An X-ray machine's corded hand control must hang beside the touch screen, with its keys usable in place, and lift out upward with one hand. The control is 222 mm long and 22 mm deep, 50 mm wide at its foot and 44 mm at its top, and an 11 mm cord spout leaves the foot. From the screen's centre and glass, its middle lies 191 mm to the right, its face 2 mm back, and its top leans 4° toward the screen; the screen's case ends 157 mm out and is 26 mm deep, with M4 threads in its back 118 mm to the right, 25 and 70 mm below centre. It is wiped daily. Quantity: 150 a year.

The control leans, while the screen's back is square to its threads, so the part is a tilted pocket with a flat ear. In PA12 powder both print as one piece, without supports or a mould. Paint seals the porous surface for the daily wiping.

Only the lower half of the control is enclosed. That holds it upright and leaves the upper half free to grasp. The pocket is 50.8 mm wide, 0.4 mm more on each side than the control's foot. Its sides are parallel and the foot is the control's widest part, so this play must last for the 111 mm of lift until the foot is out.

Walls are about 3 mm. In front, a 40 mm opening leaves the keys bare, and the 5 mm lips beside it keep the control from falling forward. A 13 mm slot in the floor passes the spout and runs out to the front, so the cord need not be threaded.

The ear is 4 mm thick at the screws and 3.5 mm where it is relieved toward the screen's edge, and reaches behind the screen to both M4 screws. Set 45 mm apart, they stop it turning.

The model, in OpenSCAD:

```openscad
// Holster. The origin is the machine's isocentre, away from the part.
// SCREEN_AT is the centre of the screen's glass, which leans back 15 degrees:
// from there x runs right, y up the glass and z out toward the user.

$fn = 96;
eps = 0.01;

CLEARANCE = 4.5;  // M4

SCREEN_TILT = 15;
SCREEN_AT = [1457, -62, 362];
SCREEN_DEEP = 26;
HOLSTER_SCREWS = [for (y = [-25, -70]) [118, y, -SCREEN_DEEP - 4]];
CONTROL_AT = [191, 0, -2];
CONTROL_TURN = 4;
CONTROL_DEEP = 22;

module block(x0, x1, y0, y1, z0, z1) {
    translate([x0, y0, z0])
        cube([x1 - x0, y1 - y0, z1 - z0]);
}

module rounded(length, width, r, x = 0, y = 0) {
    translate([x, y])
        offset(r = r)
            square([length - 2 * r, width - 2 * r], center = true);
}

module upright(z0, z1) {
    translate([0, 0, z0])
        linear_extrude(height = z1 - z0)
            children();
}

// Clearance for screws that pass through grip
module clear_holes(places, d, grip) {
    for (p = places)
        translate(p - [0, 0, eps])
            cylinder(d = d, h = grip + 2 * eps);
}

module at_screen() {
    translate(SCREEN_AT)
        rotate([90 - SCREEN_TILT, 0, 0])
            children();
}

module at_control() {
    translate(CONTROL_AT)
        rotate([0, 0, CONTROL_TURN])
            children();
}

at_screen()
difference() {
    union() {
        at_control()
            intersection() {
                upright(-CONTROL_DEEP - 3, 4.5)
                    rounded(57, 229, 12.5);
                block(-40, 40, -120, 0, -40, 10);
            }
        upright(-SCREEN_DEEP - 4, -SCREEN_DEEP)
            rounded(66, 70, 6, 141, -47);
    }

    at_control() {
        upright(-CONTROL_DEEP - 0.05, 1.5)
            rounded(50.8, 222.1, 8.5);
        block(-20, 20, -106, 5, -5, 10);
        block(-6.5, 6.5, -130, -100, -18, 10);
    }

    block(132, 160, -90, 0, -SCREEN_DEEP - 0.5, 1 - SCREEN_DEEP);
    clear_holes(HOLSTER_SCREWS, CLEARANCE, 4);
}
```
